A puzzle tray stands in an upturned cover during play, and the same cover is its lid in storage. This part is the flat side of the cover: base in play, top when closed. Positions are from the centre of its inner face.

- Carries two long walls, 154 mm long, with outer faces at 64.5 mm to left and right, and end walls between them with outer faces at 77 mm. All are 6.5 mm thick acacia with rounded outer corners.
- The tray rests on the inner face. Its floor is a solid acacia board with the grain lengthwise, which moves about 1% across the grain in a year. Tray and cover must keep their clearance.
- As a lid it rests on the tray's rim, which is open over 101.6 x 126.6 mm. A thumb may press on the middle with 100 N.
- No more than 12 mm may be added to the height of the walls.
- Handled by children, indoors.
- 10,000 a year.

The panel has to move with the tray, so I use the same wood the same way round: solid acacia, grain lengthwise. Plywood would stay still while the tray swelled.

The walls fix the outline at 129 x 154 mm. The thickness is mine to choose, and the lid case sets it. With 100 N at the middle of the 126.6 mm opening, the moment is 100 x 126.6 / 4 = 3,165 N·mm. Even if a strip only 60 mm wide carried all of it, 6 mm of thickness would see 9 MPa, which is low for this wood. It also uses half of the height allowed.

The inner face stays flat and its edges square, because the walls are glued there and the tray stands on it. The other edges and the four upright corners are rounded to 1 mm for the hand, in line with the walls. The panel is crosscut from a planed board, and outline and rounding are routed in one set-up.

CAD program (CadQuery, mm):

```python
"""Cover panel, outer face down. The origin is the centre of the outer face; the inner face is at z = PANEL_T."""

import cadquery as cq

CELL = 25
COLUMNS, ROWS = 4, 5
PLAY = 1.6  # each way; four blocks side by side swell by 1 across the grain
FIELD_W, FIELD_L = COLUMNS * CELL + PLAY, ROWS * CELL + PLAY
WALL = 6.5
PANEL_T = 6
TRAY_W, TRAY_L = FIELD_W + 2 * WALL, FIELD_L + 2 * WALL
NEST_GAP = 0.7
INNER_W, INNER_L = TRAY_W + 2 * NEST_GAP, TRAY_L + 2 * NEST_GAP
COVER_W, COVER_L = INNER_W + 2 * WALL, INNER_L + 2 * WALL
EDGE_R = 1

result = (
    cq.Workplane("XY")
    .box(COVER_W, COVER_L, PANEL_T, centered=(True, True, False))
    .edges("|Z or <Z")
    .fillet(EDGE_R)
)
```
